A hinged lid closes the hull of an outdoor washing robot, and this piece is the lid's right side. It is welded to a folded top sheet, 272 mm wide, whose outside runs, in mm forward of the rear axle and up from the glass, through (-100,168), (-100,192), (342,192), (342,231), (490,231) and (490,168). Below, it presses on an 8 mm wide foam seal whose inner edge lies 128 mm from the robot's middle, while a hose arm on the raised front part can tilt the lid with 32 N m; the yearly need is 200.

Two things matter here: an even pressure on the foam and a tight seam with the top sheet. A laser-cut blank of 2 mm 5052-H32 with one bend gives both.

The lower edge turns inwards to a rim 10 mm wide, reaching to 128 mm from the middle. After the bend's 4 mm outer radius, 6 mm of it is flat and bears on the inner part of the foam.

The wall stands outside the top sheet, with its outer face at 138 mm, and follows that sheet's stepped outline. It covers the top sheet's edge and ends flush with its outside, so the weld runs along a closed corner and is reached from outside. Under the hose arm the wall is 63 mm high. If it took the whole 32 N m on edge, the stress would be 32,000 / (2 × 63² / 6) = 24 MPa. Behind the step the wall is only 24 mm high, and alone it would reach 32,000 / (2 × 24² / 6) = 167 MPa, close to the sheet's yield of about 190 MPa. But there it bends together with its rim and the welded top sheet. With just a 30 mm strip of that sheet, the section has a second moment of about 9,000 mm⁴, and its lower edge lies 16 mm from the neutral axis: 32,000 × 16 / 9,000 = 57 MPa. So the sheet needs no added stiffener.

The part in OpenSCAD (millimetres):

```openscad
// Lid cheek right.

$fn = 96;
eps = 0.1;

// aluminium sheet and its inside radius
SHEET = 2;
BEND = 2;
REAR = -100;
FRONT = 490;
LID_Y = 138;
LID_Z = 168;
LID_TOP = 192;
LID_RIM = 10;
STEP_X = 342;
STEP_TOP = 231;

OUTER = BEND + SHEET;
LOW = LID_Z - 2 * OUTER;  // keeps the rounded lower corners clear of the sheet
LID_OUTLINE = [
    [FRONT, LOW], [FRONT, STEP_TOP], [STEP_X, STEP_TOP],
    [STEP_X, LID_TOP], [REAR, LID_TOP], [REAR, LOW]
];

function arc(centre, r, from, to, steps = $fn / 4) = [
    for (i = [0 : steps])
        let (a = from + (to - from) * i / steps)
            centre + r * [cos(a), sin(a)]
];

// Section of the bent sheet, with the rim turned inwards at the bottom.
module folded() {
    bend = [-LID_Y + OUTER, LID_Z + OUTER];
    top = STEP_TOP + eps;
    polygon(concat(
        [[-LID_Y + LID_RIM, LID_Z]],
        arc(bend, OUTER, 270, 180),
        [[-LID_Y, top], [-LID_Y + SHEET, top]],
        arc(bend, BEND, 180, 270),
        [[-LID_Y + LID_RIM, LID_Z + SHEET]]
    ));
}

// Side view of a sheet body, with the radii of the sheet that is bent round it.
module wrapped() {
    offset(r = -BEND) offset(delta = BEND)
        offset(r = OUTER) offset(delta = -OUTER)
            polygon(LID_OUTLINE);
}

module lid_cheek_right() {
    intersection() {
        translate([REAR - eps, 0, 0])
            rotate([90, 0, 90])
                linear_extrude(FRONT - REAR + 2 * eps)
                    folded();
        rotate([90, 0, 0])
            linear_extrude(LID_Y + eps)
                wrapped();
    }
}

lid_cheek_right();
```
